This part closes the top of a steering pivot. It clamps the upper bearing's inner ring down against a spacer, and turns an angle sensor.

Heights are from the top of the inner ring:
- bearing 6206: bore 30, inner ring about 40 outside;
- the shaft inside it ends 3 below, with four M5 threads on a 20 mm circle;
- the sensor has a 10 mm bore with a clamp ring and occupies 17 to 29 above;
- the bracket under the sensor has a 14 mm hole, and its underside is 13 above.

When the machine is lifted, the steering's weight, about 320 N, hangs on this part. The sensor must run true to the pivot. Indoor use, 300 a year.

Everything here is concentric, so it is turned from S235 bar in one piece, then drilled and zinc-plated.

A spigot of 29.94 enters the bearing's bore and centres the cap on the pivot's axis. It is 2.5 long, and the shaft ends 3 below the ring, so 0.5 stays open. The screws then pull on the ring and never bottom on the shaft. The 5 mm flange is 38 across, which bears on nearly the whole inner ring and stays off the rest of the bearing.

The stub rises 29, to the top of the sensor. Turned to 10.00, it would be too thick for the sensor's 10 mm bore, because 0.005 to 0.01 of zinc on each side makes that 10.01 to 10.02. So it is turned to 9.96 to 9.97, and drawn at 9.965: plated, it is 9.97 to 9.99, and slips in for the clamp ring to grip. Four 5.5 holes on the 20 circle leave 0.76 between the screw heads and the plated stub. Heads 5 high end at 10, which is 3 under the bracket. Four M5 screws share the 320 N at 80 N each, so their job is really the clamping.

CAD program (build123d, mm):

```python
"""Kingpin cap. The upper bearing centres it, and its stub turns the angle sensor."""

import math
from build123d import *

X, Y, Z = Vector(1, 0, 0), Vector(0, 1, 0), Vector(0, 0, 1)
CLEAR = {3: 3.4, 4: 4.5, 5: 5.5, 6: 6.6, 8: 9, 10: 11, 12: 13.5}  # clearance holes
HEAD_Z = 262
HEAD_H = 90
CAP_T, CAP_PILOT, CAP_PCD, CAP_STUB_D = 5, 2.5, 20, 9.965  # the stub is turned to 9.96 to 9.97: zinc adds 0.01 to 0.02, and the sensor's bore is 10
BRIDGE_Z = 369
ANGLE_H = 12


def sin(degrees):
    return math.sin(math.radians(degrees))


def cos(degrees):
    return math.cos(math.radians(degrees))


def polar(r, degrees, centre=(0, 0)):
    return centre[0] + r * cos(degrees), centre[1] + r * sin(degrees)


def ring_of(pcd, centre=(0, 0)):
    """Four holes on a pitch circle."""
    return [polar(pcd / 2, 45 + 90 * k, centre) for k in range(4)]


def at(point, way=Z, x=None):
    """A place whose z axis points along way."""
    return Location(Plane(origin=point, z_dir=way, x_dir=x or (Y if abs(Vector(way).X) > 0.99 else X - Vector(way) * Vector(way).X)))


def outline(*corners):
    """A face through corners (u, v), or (u, v, radius) where one is rounded."""
    runs = []
    for k, corner in enumerate(corners):
        a, p, b = (Vector(*corners[(k + j) % len(corners)][:2]) for j in (-1, 0, 1))
        if len(corner) < 3 or not corner[2]:
            runs.append([p])
            continue
        u, v = (a - p).normalized(), (b - p).normalized()
        half = math.acos(u.dot(v)) / 2
        reach = corner[2] / math.tan(half)
        runs.append([p + u * reach, p + (u + v).normalized() * corner[2] * (1 / math.sin(half) - 1), p + v * reach])
    edges = []
    for run, following in zip(runs, runs[1:] + runs[:1]):
        if len(run) == 3:
            edges.append(Edge.make_three_point_arc(*run))
        if (run[-1] - following[0]).length > 1e-6:
            edges.append(Edge.make_line(run[-1], following[0]))
    face = Face(Wire(edges))
    return face if face.normal_at().Z > 0 else -face


def chamfered(*corners):
    """A turned profile through corners (r, z), or (r, z, chamfer)."""
    points = []
    for k, corner in enumerate(corners):
        p = Vector(*corner[:2])
        steps = [(Vector(*corners[(k + j) % len(corners)][:2]) - p).normalized() * corner[2] for j in (-1, 1)] if len(corner) > 2 else [Vector()]
        points += [(round((p + s).X, 4), round((p + s).Y, 4)) for s in steps]
    return points


BASE = (Align.CENTER, Align.CENTER, Align.MIN)
CUT = Mode.SUBTRACT


def bosses(d, length, way, points, mode=Mode.ADD):
    with Locations(*[at(p, way) for p in points]):
        Cylinder(d / 2, length, align=BASE, mode=mode)


def holes(d, depth, way, points):
    bosses(d, depth, way, points, CUT)


def lathe(profile, mode=Mode.ADD):
    revolve(Plane.XZ * outline(*profile), Axis.Z, mode=mode)


CAP_Z = HEAD_Z + HEAD_H
CAP_L = BRIDGE_Z + ANGLE_H - CAP_Z
KINGPIN_CAP = chamfered((0, -CAP_PILOT), (14.97, -CAP_PILOT, 0.5), (14.97, 0), (19, 0, 0.5), (19, CAP_T, 0.5), (CAP_STUB_D / 2, CAP_T), (CAP_STUB_D / 2, CAP_L, 0.5), (0, CAP_L))

with BuildPart() as cap:
    lathe(KINGPIN_CAP)
    holes(CLEAR[5], CAP_PILOT + CAP_T, Z, [(*p, -CAP_PILOT) for p in ring_of(CAP_PCD)])

result = cap.part
```
